- Job: the top joint of a manipulator's rotating head. It joins a vertical steel tube to the yoke that carries the lifting arms.
- Below: the tube, 170 mm outside with a 6 mm wall, welded on. Datum: the tube's axis and the arms' direction.
- Above: the yoke's flat base, 256 mm across. It has six M16 threads on a 210 mm circle, at 30°, 90° and so on from the arms, and two 10.1 mm dowel holes on the same circle at 0° and 180°.
- The M16 socket screws go in from below; their heads are 24 mm across.
- Load: 2.5 kN·m of tilt in any direction, with some 9 kN pressing down.
- The yoke must stand parallel with the head's lower plate after welding.
- Indoors. 200 a year.

The tilt puts 2 × 2,500/(6 × 0.105) = 7.9 kN on the outermost screw. That screw sits 20 mm outside the tube's wall, so the ring bends there. With a sixth of the circumference, 89 mm, working at 17 mm thickness, the stress is about 37 MPa, which S235 carries easily.

I laser-cut the ring from 20 mm plate, 256 mm across to match the yoke. Welding will dish it, so 3 mm comes off the top once the head is welded, parallel with the lower plate. The six 18 mm holes and two dowel holes are made after that. The dowel holes are 9.98 mm, so the dowels stay in this flange when the yoke comes off.

A screw head reaches in to a radius of 93 mm and the tube ends at 85, which leaves 8 mm for the weld. The 120 mm opening takes out 1.5 kg where little load passes.

The model, in build123d:

```python
"""Barrel flange."""

from build123d import *

CLEAR = {5: 5.5, 6: 6.6, 8: 9, 10: 11, 12: 13.5, 16: 18}  # clearance holes: ISO 273 medium, but for M16, which has 17.5 there and 18 here
DOWEL_FIT = 0.02
DOWEL = 10
DOWEL_TIGHT = DOWEL - DOWEL_FIT
FACING = 3  # comes off the top face after welding
PLATE = 20  # the plate that the ring is cut from
FACED_PLATE = PLATE - FACING  # what is left of a welded flange
BOLT_RADIUS = 105
HEAD_D = 256
HEAD_OPENING = 120


def around(radius, count, start=0):
    """Places on a bolt circle."""
    return [Rot(0, 0, start + 360 * k / count) * Pos(radius, 0) for k in range(count)]


HEAD_BOLTS = around(BOLT_RADIUS, 6, 30)
HEAD_DOWELS = around(BOLT_RADIUS, 2)


def annulus(outside, inside, plane=Plane.XY):
    with BuildSketch(plane) as sketch:
        Circle(outside / 2)
        Circle(inside / 2, mode=Mode.SUBTRACT)
    return sketch.sketch


with BuildPart() as flange:
    extrude(annulus(HEAD_D, HEAD_OPENING), FACED_PLATE)
    for spots, d in ((HEAD_BOLTS, CLEAR[16]), (HEAD_DOWELS, DOWEL_TIGHT)):
        with Locations(*spots):
            Hole(d / 2)

result = flange.part
```
